This arm carries one end of the lower bite plate of a horse mouth speculum and swings down along the left cheek. Measure from the plate pin at the plane where the arms' tips meet, as (back, up) in mm.

Requirements:
- Hold a 6 mm plate ear, mid-height 12 below the plane, on a 7.9 mm upright pin. The ear's back is an 11 mm radius about the pin; it must not slide off rearward and must roll 6° sideways.
- Turn on a 7.9 mm shank at (190.5, 13), inside a slot 6.2 mm wide in the upper arm.
- Carry the eye of a 6 mm thick toothed bar on a 7.9 mm shank at (135, −47.5). The bar swings from 4.5° up to 20° down and pulls rearward with 5.8 kN.
- Take the plate pin and the toothed bar's shank as shoulder screws with 11 mm countersunk heads and M6 × 0.5 ends, their shoulders 16.5 and 10.1 mm from the top of the head.
- House the bar's return spring: 9 mm outside, 34 mm long as fitted, its rear end at (151, −29), its axis falling 12° rearward.
- Take a 19 × 2 mm chin strap.
- Bear 1,900 N of bite 18 mm ahead of the pin, without bending.
- Survive daily disinfectant. Quantity: 1,500 a year.

Three joints and a spring seat sit on one bowed bar, so it is investment cast in 420 stainless, then sawn and drilled, hardened to 40 HRC and polished.

The body is 14 mm wide with R5 edges. Toward the hinge it tapers to a 6 mm tongue that fits the 6.2 mm slot, with a 20 mm blend radius so the width does not change abruptly. The tongue has a plain 8 mm bore. At about 6 kN the bearing pressure is 6,000 / (6 × 7.9) = 127 MPa.

A lug reaches down to the bar's pivot. A 63 mm saw cuts its 6.2 mm slot, leaving two 3.9 mm walls that hold the screw on both sides of the bar. The outer wall is bored for the shank and countersunk; the inner is tapped, and the shank's shoulder seats on it.

The spring stands in an 11 mm drilled pocket, on the cone left by the drill, so no second tool is needed. The fork has a 7 mm gap with a flared outer prong for the roll, and a root that comes forward to 11.6 mm to keep the ear on its pin.

The model, in FreeCAD:

```python
"""Left lower arm."""

import FreeCAD as App
import Part
from FreeCAD import Vector
from math import cos, radians, tan

ARM_W, ARM_EDGE = 14, 5
HINGE = (190.5, 13)
PIVOT = (135, -47.5)
FORK_TIP, FORK_H, FORK_MID, FORK_GAP, FORK_ROOT, FORK_EDGE = -7, 21.5, 12, 7, 19, 1
KEEPER_X, KEEPER_W, KEEPER_R = 11.6, 3, 1.5  # the middle of the fork's root comes forward and keeps a hook on its pin
FORK_FLARE = 0.8  # the outer prong falls away to both sides, so that an ear can roll 6 degrees in the fork
LOWER_OUTLINE = [(-9, 6, 5.5), (-9, -FORK_H, 5.5), (24, -FORK_H, 20), (65, -48.5, 8), (91, -48.5, 8), (114, -37, 12),
                 (129, -57.5, 9.5), (147.5, -57.5, 9.5), (138, -18, 9), (168, -4, 60), (196.8, 0.1, 5.5), (198.6, 20.3, 7.2),
                 (187, 20.3, 7.2), (179, 12.5, 10), (150, 1.5, 150), (65, -34, 72), (27, -8, 10), (25.5, 6, 5.5)]
STRAP_SLOT, SLOT_EDGE = (23, 6), 1.5
CHIN_SLOT = (78, -40)
BLADE_T, SLOT_W = 6, 6.2  # the lower arm's tongue and the ratchet bar, and the sawn slots that guide them
TAPER_FROM, TONGUE_FROM, TONGUE_BLEND = 143, 166, 20
LUG_SAW_D, LUG_SAW_AT = 63, (149.5, -64.5)  # the lug's slot ends in the arc of its saw
SPRING_D = 9
SPRING_FITTED = 34
# x along the spring, which leans the way that its seat swings
SPRING_SEAT = App.Placement(Vector(16, 18.5, 0), App.Rotation(Vector(0, 0, 1), -12))
POCKET_D = 11
DRILL_POINT = 118
POCKET = (App.Placement(Vector(*PIVOT, 0), App.Rotation()) * SPRING_SEAT
          * App.Placement(Vector(-SPRING_FITTED, 0, 0), App.Rotation(Vector(0, 1, 0), 90)))
BORE_D = 8
HEAD_D = 11
HEAD_LAND = 0.2
THREAD_D = 6
RUN_OUT_D = 6.5
RUN_OUT_L = 1
PIVOT_SCREW = (ARM_W, (ARM_W + SLOT_W) / 2)  # from the top of the head to the end, and to the shoulder
PLATE_PIN = (FORK_H, 16.5)  # it enters from the face on which the forks meet, and its end is dressed flush


def roundings(corners, z):
    """For each corner (x, y, radius): where its arc starts, its middle and its end, and its radius."""
    points, arcs = [Vector(x, y, z) for x, y, _ in corners], []
    for k, (p, (_, _, radius)) in enumerate(zip(points, corners)):
        come, go = (p - points[k - 1]).normalize(), (points[(k + 1) % len(points)] - p).normalize()
        half = come.getAngle(go) / 2
        reach = radius * tan(half)
        middle = p + (go - come).normalize() * (radius / cos(half) - radius)
        arcs.append((p - come * reach, middle, p + go * reach, radius))
    return arcs


def outline(corners, z):
    """A closed wire from corners (x, y, radius), at height z."""
    arcs = roundings(corners, z)
    edges, last = [], arcs[-1][2]
    for start, middle, end, radius in arcs:
        edges.append(Part.LineSegment(last, start).toShape())
        if radius:
            edges.append(Part.Arc(start, middle, end).toShape())
        last = end
    return Part.Wire(edges)


def slot(length, width, x, y, z):
    """A closed wire round a slot along x, centred on (x, y, z)."""
    r = width / 2
    a = length / 2 - r
    centre = Vector(x, y, z)
    p1, p2 = centre + Vector(-a, r, 0), centre + Vector(a, r, 0)
    p3, p4 = centre + Vector(a, -r, 0), centre + Vector(-a, -r, 0)
    return Part.Wire([
        Part.LineSegment(p1, p2).toShape(),
        Part.Arc(p2, centre + Vector(a + r, 0, 0), p3).toShape(),
        Part.LineSegment(p3, p4).toShape(),
        Part.Arc(p4, centre + Vector(-a - r, 0, 0), p1).toShape(),
    ])


def fork_gap():
    """The room between the prongs."""
    side, middle = (FORK_ROOT, FORK_FLARE, FORK_GAP / 2 - 0.1), (KEEPER_X, 0, KEEPER_R)
    top = FORK_GAP / 2 - FORK_MID
    sections = []
    for z, (root, flare, corner) in ((-ARM_W / 2, side), (-KEEPER_W / 2, middle), (KEEPER_W / 2, middle), (ARM_W / 2, side)):
        bottom = top - FORK_GAP - flare
        sections.append(outline([(-root, bottom, corner), (root, bottom, corner), (root, top, corner), (-root, top, corner)], z))
    return Part.makeLoft(sections, True, True).removeSplitter()


def turned(profile):
    """A round solid from corners (radius, z)."""
    points = list(dict.fromkeys([(0, profile[0][1]), *profile, (0, profile[-1][1])]))
    wire = Part.makePolygon([Vector(r, 0, z) for r, z in points + points[:1]])
    return Part.Face(wire).revolve(Vector(0, 0, 0), Vector(0, 0, 1), 360)


def screw_cut(end, shoulder):
    """Countersink, bore, run-out and thread."""
    sink, bore, run_out, tapped = HEAD_D / 2 + HEAD_LAND, BORE_D / 2, RUN_OUT_D / 2, THREAD_D / 2
    return turned([(sink + 1, 1), (bore, bore - sink), (bore, -shoulder), (run_out, -shoulder), (run_out, -shoulder - RUN_OUT_L),
                   (tapped, -shoulder - RUN_OUT_L), (tapped, -end - 1)])


def tongue_flank():
    """Corners (x, z) of what is taken off one side of the lower arm to leave its tongue."""
    flank, end = BLADE_T / 2, HINGE[0] + 20
    return [(TAPER_FROM, ARM_W / 2 + 0.5, 0), (TONGUE_FROM, flank, TONGUE_BLEND), (end, flank, 0), (end, ARM_W, 0)]


def pocket_profile():
    """(radius, z) from the drill's point to the mouth; the spring stands on the cone at z = 0."""
    slope = tan(radians(90 - DRILL_POINT / 2))
    return [(0, -SPRING_D / 2 * slope), (POCKET_D / 2, (POCKET_D - SPRING_D) / 2 * slope), (POCKET_D / 2, SPRING_FITTED)]


def side_edges(shape):
    """The edges of the arm's two flat sides."""
    sides = [face for face in shape.Faces if abs(face.CenterOfMass.z) > ARM_W / 2 - 1e-3]
    return [edge for face in sides for edge in face.Edges]


def on_fork_faces(edge):
    """Whether an edge bounds the fork's tip or the face on which the forks meet."""
    c = edge.CenterOfMass
    return abs(c.x - FORK_TIP) < 1e-3 or (abs(c.y) < 1e-3 and c.x < 30)


# an outline made thick about its plane, with rounded edges
arm = Part.Face(outline(LOWER_OUTLINE, -ARM_W / 2)).extrude(Vector(0, 0, ARM_W))
arm = arm.makeFillet(ARM_EDGE, side_edges(arm))

# strap slot
arm = arm.cut(Part.Face(slot(*STRAP_SLOT, *CHIN_SLOT, -ARM_W)).extrude(Vector(0, 0, 2 * ARM_W)))
slot_box = App.BoundBox(
    CHIN_SLOT[0] - STRAP_SLOT[0] / 2 - 0.1, CHIN_SLOT[1] - STRAP_SLOT[1] / 2 - 0.1, -ARM_W,
    CHIN_SLOT[0] + STRAP_SLOT[0] / 2 + 0.1, CHIN_SLOT[1] + STRAP_SLOT[1] / 2 + 0.1, ARM_W,
)
arm = arm.makeFillet(SLOT_EDGE, [edge for edge in side_edges(arm) if slot_box.isInside(edge.CenterOfMass)])

# fork
arm = arm.cut(Part.makeBox(60, 10, 2 * ARM_W, Vector(-30, 0, -ARM_W)))  # the face on which the forks meet
arm = arm.cut(Part.makeBox(20, 100, 100, Vector(FORK_TIP - 20, -50, -50)))
arm = arm.makeFillet(FORK_EDGE, [edge for edge in arm.Edges if on_fork_faces(edge)])
arm = arm.cut(fork_gap())

# tongue
flank = Part.Face(outline(tongue_flank(), -30)).extrude(Vector(0, 0, 60))
for angle in (90, -90):
    arm = arm.cut(flank.rotated(Vector(0, 0, 0), Vector(1, 0, 0), angle))

# lug slot, hinge, spring pocket and screws
arm = arm.cut(Part.makeCylinder(LUG_SAW_D / 2, SLOT_W, Vector(*LUG_SAW_AT, -SLOT_W / 2)))
arm = arm.cut(Part.makeCylinder(BORE_D / 2, 2 * ARM_W, Vector(*HINGE, -ARM_W)))
pocket = turned(pocket_profile())
pocket.Placement = POCKET
arm = arm.cut(pocket)
arm = arm.cut(screw_cut(*PLATE_PIN).rotated(Vector(0, 0, 0), Vector(1, 0, 0), -90))
arm = arm.cut(screw_cut(*PIVOT_SCREW).translated(Vector(*PIVOT, ARM_W / 2)))

result = arm.removeSplitter()
Part.show(result)
```
